- Holds a viewfinder's eyepiece lens (4 mm across, 1.1 mm at its edge) and shifts it by about ±0.4 mm to suit the user's eye.
- Datum: optical axis; z in mm forward from the camera's back.
- Guide: a fixed collar on the axis, bore 6.2 mm, up to z 4.2. A glass window inside it ends at z 1.7.
- Drive: a 2.2 mm spindle at x −13.4 carries a cam 5.4 mm across. Its face is tilted by 12° and crosses the spindle's axis at z 7.4.
- A spring round the spindle, 3.4 mm across, pushes the frame back onto the cam with about 1 N.
- Room: a circuit board at y −3.2 from z 14.5 on, a wall at y +3.4, the lens unit from z 12.4.
- 200,000 a year; no stray reflections.

The lens and its drive are 13.4 mm apart, so the frame is a short tube with an arm.

The tube is 6.1 mm across at the arm and tapers slightly toward the eye. It slides in the collar and ends at z 2.3. At full shift back it still clears the window by about 0.2 mm. The lens sits in a 4.1 mm bore from the rear, behind the step to a 3.4 mm light opening.

The arm is 1.2 mm thick and 6.2 mm wide, which leaves about 0.3 mm to the wall beside it. Its 2.35 mm hole rides on the spindle, which also stops the frame from turning.

A ball of 0.6 mm radius touches the cam 2 mm from the spindle's axis. One turn then moves the lens by 2 x tan 12° = 0.43 mm either way.

Black ABS, moulded, keeps reflections down without paint.

The model, in FreeCAD:

```python
"""Eyepiece frame."""

import math
import FreeCAD as App
import Part
from FreeCAD import Vector

RIB = 1.2
DRAFT = 0.6
FINDER = (-6.3, 9.8)
FINDER_D = 6
WHEEL = (-19.7, 9.8)
SPINDLE = 2.2
CAM_Z = 7.4
CAM_R = 2
ARM_Z = 8.9


def rod(at, d, length, way=Vector(0, 0, 1), draft=0):
    """A round that narrows by its draft along its way."""
    end = d / 2 - length * math.tan(math.radians(draft))
    return Part.makeCone(d / 2, end, length, at, way)


x = WHEEL[0] - FINDER[0]
x0, x1 = x - 2.2, FINDER_D / 2 + 0.1
pin = Vector(x + CAM_R, 0, CAM_Z + 0.62)

tube = rod(Vector(0, 0, ARM_Z), FINDER_D + 0.1, ARM_Z - 2.3, Vector(0, 0, -1), DRAFT)
width = FINDER_D + 0.2
arm = Part.makeBox(x1 - x0, width, RIB, Vector(x0, -width / 2, ARM_Z))
uprights = [e for e in arm.Edges if e.BoundBox.ZLength > RIB / 2]
arm = arm.makeFillet(3, uprights)
frame = arm.multiFuse([
    tube,
    Part.makeCylinder(0.6, 1.2, pin),
    Part.makeSphere(0.6, pin, Vector(0, 0, 1), -90, 0, 360),
])

frame = frame.cut(Part.makeCylinder((SPINDLE + 0.15) / 2, 2, Vector(x, 0, ARM_Z)))
frame = frame.cut(rod(Vector(0, 0, 1), 3.4, 10, draft=-DRAFT))
frame = frame.cut(Part.makeCylinder(4.1 / 2, 2.9, Vector(0, 0, 1)))

result = frame.removeSplitter()
Part.show(result)
```
